- The free-running end wheel of a robot's small flipper track. It also carries ballast that balances a tether spool at the robot's rear.
- Datum: the belt's inner edge at z 2.5, z outward.
- Belt: 25 mm wide, 10 mm tooth pitch, pitch radius 73 mm here. Its tooth tips lie 3.43 mm inside the pitch line.
- Axle: 12 mm, with two 12 x 21 x 5 bearings at z 2 to 7 and 23 to 28.
- Ballast: a steel ring, 115.7 mm outside, 34.3 mm inside and 14 mm thick, with six M4 threads on 80 mm. It goes in from the inboard side and is screwed from outside.
- Side plates at z −3.1 and z 36.
- Up to 160 rpm, and about 660 N at the rim in a drop. Wet and gritty.
- Needed each year: 12.

A 73 mm pitch radius holds 45.9 teeth, not a whole number, so this wheel cannot be toothed. It needs no drive either, so the belt's tooth tips run on a smooth tread of 139.1 mm. Acetal slides well on the fabric of the teeth, doesn't rust, and turns cleanly from bar.

The wheel is 30 mm wide. Two 2 mm flanges of 145 mm leave 26 mm for the 25 mm belt. They stay just below the pitch line, so they guide the teeth without touching the ground.

The ballast sinks fully into a 116 mm recess on the inboard face. A recess 4 mm deep on the outside hides the screw heads, and the 12 mm web between takes the clamping load.

The hub, 34 mm across, centres the ballast ring. Both bearing seats are 0.08 mm tight, since plastic gives, and 7 mm deep, so the bearings sit 2 mm below the faces.

CAD program (CadQuery, mm):

```python
"""Front tip wheel."""

import cadquery as cq

TOOTH_HIGH = 2.5
BELT_LAND = 0.93
TIP_PITCH_R = 73
TIP_WIDE = 30
TIP_FLANGE = 145
TIP_HUB = 34
TIP_RECESS = 124
TIP_TREAD = 2 * (TIP_PITCH_R - BELT_LAND - TOOTH_HIGH)  # the belt's teeth run on it
TIP_BEARING, TIP_SEAT, TIP_WEB_D = (12, 21, 5), 7, 18  # 6801
WEIGHT_D = 116
WEIGHT_T = 14
WEIGHT_PCD = 80
PLASTIC_PRESS = 0.08
METRIC = {2: (0.4, 2.4), 3: (0.5, 3.4), 4: (0.7, 4.5), 5: (0.8, 5.5), 6: (1, 6.6)}

TIP_SEAT_D = TIP_BEARING[1] - PLASTIC_PRESS
WEIGHT_FLOOR = TIP_WIDE - 4


def make_front_tip_wheel():
    tread = (
        cq.Workplane("XY", origin=(0, 0, 2))
        .circle(TIP_FLANGE)
        .circle(TIP_TREAD / 2)
        .extrude(TIP_WIDE - 4)
    )
    return (
        cq.Workplane("XY")
        .circle(TIP_FLANGE / 2)
        .circle(TIP_WEB_D / 2)
        .extrude(TIP_WIDE)
        .faces("<Z").workplane().hole(TIP_SEAT_D, TIP_SEAT)
        .faces(">Z").workplane().hole(TIP_SEAT_D, TIP_SEAT)
        .faces("<Z or >Z").edges().chamfer(0.5)
        .cut(tread)
        .faces("<Z").workplane()
        .circle(WEIGHT_D / 2).circle(TIP_HUB / 2).cutBlind(-WEIGHT_T)
        .faces(">Z").workplane()
        .circle(TIP_RECESS / 2).circle(TIP_HUB / 2).cutBlind(WEIGHT_FLOOR - TIP_WIDE)
        .copyWorkplane(cq.Workplane("XY", origin=(0, 0, WEIGHT_FLOOR)))
        .polarArray(WEIGHT_PCD / 2, 15, 360, 6)
        .hole(METRIC[4][1], WEIGHT_FLOOR)
    )


result = make_front_tip_wheel()
```
